A hand-held gas detector travels upright in a cage below a drone. It must not rattle against the lid above it.

- The detector's top is 70 x 42 mm, with corners rounded by 6 mm. It weighs 530 g.
- The lid's flat underside is 3 mm above it, give or take the tolerances of plastic parts.
- The lid has a central opening of 32 x 20 mm, which should stay open.
- The part stays on the lid when the detector is taken out, and must not scratch the detector.
- It has to keep light pressure on the detector through vibration and landings.
- 300 a year.

The gap varies a little from one aircraft to the next, so the part has to be soft and thicker than the gap. Foam 4.5 mm thick is squeezed by a third in the 3 mm gap. It still presses if the gap opens by some tenths of a millimetre.

The pad is 64 x 36 mm, 3 mm inside the detector's edge all round. Squeezed foam can then spread without being caught between detector and cage. A 32 x 20 mm window matches the lid's opening, and the frame that remains still presses on both ends and both sides of the detector.

It is cut from self-adhesive sheet, so it stays on the lid when the cage comes down. Laser cutting needs no die, which suits 300 a year, and gives the rounded corners at no extra cost.

The model, in CadQuery:

```python
"""Lid pad."""

import cadquery as cq

LID_PAD_T = 4.5


def panel(x0, x1, y0, y1, radius):
    """A rectangle from corner to corner."""
    return (
        cq.Workplane("XY")
        .center((x0 + x1) / 2, (y0 + y1) / 2)
        .rect(x1 - x0, y1 - y0)
        .extrude(-LID_PAD_T)
        .edges("|Z")
        .fillet(radius)
    )


pad = panel(-32, 32, -18, 18, 4).cut(panel(-16, 16, -10, 10, 6))

result = pad
```
